Please design the foot that holds an antenna mast upright on a drone's deck. The antenna contains a compass, so its heading must come back exactly each time the mast is taken out, and that must need no tools. Datum: mast axis at the deck's top. The deck is 2 mm sheet with a 4.5 mm hole on the axis and a slot 2.6 mm wide running forward from it to 6 mm. The mast is a 4 mm rod with a flat facing aft, 1.5 mm from its axis. Its antenna tops out about 100 mm above the deck, where a hand may push with 10 N. The deck ends here in an ear, rounded to a circle of 19 mm about the axis. Spray and washing water reach it. Yearly need: 200.

A round foot can be turned from 6061 bar, with the cross hole and the dowel's hole drilled in a jig; anodising protects it from spray.

It is 14 mm in diameter. A push of 10 N at 100 mm makes 1 N m, which over the 6.6 mm radius inside the base's chamfer pulls the central screw with about 150 N, little for an M4. The thread is 8 mm deep from below.

From above, a 4.2 mm bore takes the mast over 14 mm, three and a half times its diameter, so it stands straight. At 28 mm high, the foot keeps almost 4 mm of metal between the bore and the tap drill's end.

An M3 cross thread 21 mm up, halfway along the bore, lets a thumb screw press on the mast's flat. A 2.5 mm dowel, 4.5 mm off the axis, drops into the deck's slot. Flat and dowel together fix the heading.

The part in CadQuery (millimetres):

```python
"""Mast foot."""

import cadquery as cq

PITCH = {2.5: 0.45, 3: 0.5, 4: 0.7, 5: 0.8, 6: 1}
LEAD_IN = 0.4
LIGHT_PRESS = 0.02
SHEET = 2
MAST_BORE = 4.2
FOOT_DOWEL = (2.5, 6)
FOOT_DOWEL_X = 4.5
FOOT_D, FOOT_HEIGHT, FOOT_BORE, FOOT_THREAD, FOOT_SCREW_Z = 14, 28, 14, 8, 21


def tap_drill_depth(d, depth):
    return depth + 3 * PITCH[d]


def tapped(d, depth):
    """A blind thread, with the tap drill's hole running on beyond it."""
    thread = cq.Workplane("XY").circle(d / 2).extrude(depth)
    drill = cq.Workplane("XY").circle((d - PITCH[d]) / 2).extrude(tap_drill_depth(d, depth))
    return thread.union(drill)


screw = cq.Workplane("YZ", origin=(0, 0, FOOT_SCREW_Z)).circle(3 / 2).extrude(-FOOT_D)
dowel = (
    cq.Workplane("XY", origin=(FOOT_DOWEL_X, 0, 0))
    .circle((FOOT_DOWEL[0] - LIGHT_PRESS) / 2)
    .extrude(FOOT_DOWEL[1] - SHEET + 0.2)
)

foot = (
    cq.Workplane("XY")
    .circle(FOOT_D / 2)
    .extrude(FOOT_HEIGHT)
    .edges("%CIRCLE")
    .chamfer(LEAD_IN)
    .faces(">Z")
    .workplane()
    .hole(MAST_BORE, FOOT_BORE)
    .cut(tapped(4, FOOT_THREAD))
    .cut(screw)
    .cut(dowel)
)

result = foot
```
